Close the gear chamber at the back of a robot's elbow. It must keep grease in, support one shaft end and carry a 3 kg wire feeder. Datum: the hollow output shaft's axis (y, z) and the housing face, depths measured away from it.

- Output gear: 109.4 mm, to depth 1. Its 40 mm hub turns to depth 25, in a 40 x 52 x 7 seal.
- Countershaft at (21.9, -56.9): 77.9 mm wheel to depth 12, then a 19 x 6 ball bearing, depth 15 to 21.
- Motor pinion at (49.6, -90): 11.7 mm, to depth 13; its screw head reaches 16.
- Housing: a 50 mm bore round the motor pinion, open at the face and to be shut; 5 mm dowels at (72, -5), (-41, -64); M5 threads at (-50, 41), (32, 58), (74, 22), (75, -40), (-52, -48), (-12, -115).
- Feeder bracket: M6 at (-23, -80), (-20, -99), (18, -105).
- Cable bracket: M4 at (45, -15), (56, -15).

Greasing from outside. 150 a year.

The cover sets the position of a gear shaft, so it is a bearing housing as much as a lid. I mill it from 6061 plate, with chamber, seats and dowel holes in one set-up. That keeps the bearing true to the dowels, and the dowels true to the housing.

The plate is 26 mm thick. A chamber 14 mm deep follows the three gears with about 2 mm of room round the two large ones. The wheel needs that depth. The output gear ends at depth 1, so beside the wheel some 90 cm³ is left over it, where grease lies idle. The 12 mm left behind it holds the seats of seal and bearing; the feeder's threads go into the full thickness beside the chamber. A 10 mm pocket, 4 mm deeper than the chamber, clears the pinion's screw head.

The bearing seat is 0.01 mm under the bearing, for a press fit. The hub passes through a 43 mm hole. Six M5 heads are sunk in the back, so that brackets lie flat. Two M6 holes, above the shaft and low at one side, take a grease nipple and an outlet plug. The flat joint is closed with sealant.

The model, in CadQuery:

```python
"""J4 gear cover. The output shaft's axis runs along x at y = 0, z = 200; the housing face is at x = 20, and depths run from it toward -x."""

import math
import cadquery as cq

RISE = 200
TIGHT = 0.01  # what a seat is under the bearing that is pressed into it
LEAD = 0.5  # lead-in chamfers
METRIC = {4: (0.7, 4.5, 8.5), 5: (0.8, 5.5, 9.5), 6: (1, 6.6, 11.5)}  # pitch, clearance hole, counterbore


def polar(radius, angle, centre=(0, 0)):
    return centre[0] + radius * math.cos(math.radians(angle)), centre[1] + radius * math.sin(math.radians(angle))


def across(x):
    """The plane across the shaft at x, with y and z as its axes."""
    return cq.Workplane("YZ", origin=(x, 0, 0))


def outline(plane, corners, radius):
    """A closed outline through corners, all rounded."""
    points = [cq.Vector(*c) for c in corners]
    turns = []
    for k, p in enumerate(points):
        a, b = (points[k - 1] - p).normalized(), (points[(k + 1) % len(points)] - p).normalized()
        half = math.acos(max(-1, a.dot(b))) / 2
        reach = radius / math.tan(half)
        turn = (p + a * reach, p + (a + b).normalized() * (radius / math.sin(half) - radius), p + b * reach)
        turns.append([(v.x, v.y) for v in turn])
    wire = plane.moveTo(*turns[0][0]).threePointArc(*turns[0][1:])
    for start, middle, end in turns[1:]:
        wire = wire.lineTo(*start).threePointArc(middle, end)
    return wire.close()


class Bolts:
    """Cap screws through one piece into another. The spots are (y, z), grip is the length clamped."""

    def __init__(self, size, length, grip, spots):
        self.size = size
        self.length = length
        self.grip = grip
        self.spots = spots

    @property
    def thread(self):
        return self.length - self.grip + 2 * METRIC[self.size][0]


def tap(part, bolts):
    """Tapped holes in the back: blind with the drill's run-out."""
    pitch = METRIC[bolts.size][0]
    return (
        part.copyWorkplane(across(GEAR_BACK))
        .pushPoints(bolts.spots).circle(bolts.size / 2).cutBlind(bolts.thread)
        .copyWorkplane(across(GEAR_BACK))
        .pushPoints(bolts.spots).circle((bolts.size - pitch) / 2).cutBlind(bolts.thread + 2 * pitch)
    )


class Teeth:
    def __init__(self, module, count, shift=0):
        self.module = module
        self.count = count
        self.shift = shift

    @property
    def tip(self):
        return self.module * (self.count + 2 + 2 * self.shift)


def centres(a, b):
    return a.module * (a.count + b.count) / 2


BALL_698_OUTSIDE = 19
ELBOW_REAR = 20
SHEET = 3  # thickness of the cable bracket
J4_PINION, J4_WHEEL, J4_COUNTER, J4_GEAR = Teeth(0.8, 12, 0.3), Teeth(0.8, 96, -0.3), Teeth(1, 14, 0.3), Teeth(1, 108, -0.3)
COUNTER_LINE, MOTOR4_LINE = -69, -50  # seen along +x, from +y toward +z
J4_AT = (0, RISE)
COUNTER = polar(centres(J4_COUNTER, J4_GEAR), COUNTER_LINE, J4_AT)
MOTOR4 = polar(centres(J4_PINION, J4_WHEEL), MOTOR4_LINE, COUNTER)
GEAR_BACK = -6
GEAR_ROOF = 6
HUB4_D = 40
BALL_SEAT = BALL_698_OUTSIDE - TIGHT
GEAR_COVER = [(-62, 150), (-62, 243), (-21, 267), (38, 265), (83, 228), (83, 77), (-18, 77), (-32, 100)]
GEAR_COVER_SCREWS = Bolts(5, 30, 20, [(-50, 241), (32, 258), (74, 222), (75, 160), (-52, 152), (-12, 85)])
GEAR_DOWEL_D, GEAR_DOWEL_LENGTH = 5, 16
GEAR_DOWELS = [(72, 195), (-41, 136)]
BRACKET = 5  # feeder bracket
FEEDER_BRACKET_SCREWS = Bolts(6, 16, BRACKET, [(-23, 120), (-20, 101), (18, 95)])
ELBOW_TIE_HOLES = (-7, -18)
ELBOW_TIE_AT = (38, 185)  # the cable bracket's place on the back
ELBOW_TIE_SCREWS = Bolts(4, 10, SHEET, [(ELBOW_TIE_AT[0] - x, ELBOW_TIE_AT[1]) for x in ELBOW_TIE_HOLES])
NIPPLE, OUTLET = (0, 242), (45, 128)  # the outlet is unplugged while greasing


def throat(a, first, b, second, blend):
    """Where the blends between two crossing circles touch them: (on a, on b) to the right and to the left, seen from a to b."""
    gap, r1, r2 = math.dist(a, b), first / 2 + blend, second / 2 + blend
    line = math.degrees(math.atan2(b[1] - a[1], b[0] - a[0]))
    spread = math.degrees(math.acos((gap**2 + r1**2 - r2**2) / (2 * gap * r1)))
    touches = []
    for angle in (line - spread, line + spread):
        middle = polar(r1, angle, a)
        back = math.degrees(math.atan2(middle[1] - b[1], middle[0] - b[0]))
        touches.append((polar(first / 2, angle, a), polar(second / 2, back, b)))
    return touches


def make_chamber():
    """The gear chamber: circles around the gear, the wheel and the motor's pinion run together."""
    gear_d, wheel_d, motor_d, blend = J4_GEAR.tip + 4, J4_WHEEL.tip + 4, 22, 3
    (gear_right, wheel_a), (gear_left, wheel_d_end) = throat(J4_AT, gear_d, COUNTER, wheel_d, blend)
    (wheel_b, motor_right), (wheel_c, motor_left) = throat(COUNTER, wheel_d, MOTOR4, motor_d, blend)
    wire = across(GEAR_ROOF).moveTo(*gear_left).threePointArc(polar(gear_d / 2, COUNTER_LINE + 180, J4_AT), gear_right)
    for point in (wheel_a, wheel_b, motor_right, motor_left, wheel_c, wheel_d_end, gear_left):
        wire = wire.tangentArcPoint(point, relative=False)
    return wire.close().extrude(ELBOW_REAR - GEAR_ROOF)


def make_j4_gear_cover():
    lid = outline(across(GEAR_BACK), GEAR_COVER, 8).extrude(ELBOW_REAR - GEAR_BACK)
    lid = lid.cut(make_chamber())

    # bearing seat and hub bore, with their lead-ins
    lid = lid.copyWorkplane(across(GEAR_ROOF)).pushPoints([COUNTER]).cboreHole(14, BALL_SEAT, 7, 8.5)
    lid = lid.copyWorkplane(across(GEAR_ROOF)).pushPoints([J4_AT]).cboreHole(HUB4_D + 3, 52, 8)
    lid = (
        lid.edges("%CIRCLE")
        .filter(lambda e: e.IsClosed() and abs(e.Center().x - GEAR_ROOF) < 0.001)
        .chamfer(LEAD)
    )
    lid = lid.copyWorkplane(across(GEAR_ROOF)).pushPoints([MOTOR4]).hole(10, 4)

    # reamed holes for the dowels
    deep = GEAR_DOWEL_LENGTH / 2 + 1
    lid = (
        lid.copyWorkplane(across(ELBOW_REAR))
        .pushPoints(GEAR_DOWELS)
        .cboreHole(GEAR_DOWEL_D - 0.2, GEAR_DOWEL_D + 0.02, deep, deep + 2)
    )

    # clearance holes, counterbored from the back
    _, hole, counterbore = METRIC[GEAR_COVER_SCREWS.size]
    sink = ELBOW_REAR - GEAR_BACK - GEAR_COVER_SCREWS.grip
    for d, depth in ((counterbore, sink), (hole, ELBOW_REAR - GEAR_BACK)):
        lid = lid.copyWorkplane(across(GEAR_BACK)).pushPoints(GEAR_COVER_SCREWS.spots).circle(d / 2).cutBlind(depth)

    lid = tap(lid, FEEDER_BRACKET_SCREWS)
    lid = tap(lid, ELBOW_TIE_SCREWS)

    # grease ports
    return lid.copyWorkplane(across(GEAR_BACK)).pushPoints([NIPPLE, OUTLET]).circle(6 / 2).cutBlind(GEAR_ROOF - GEAR_BACK)


result = make_j4_gear_cover()
```
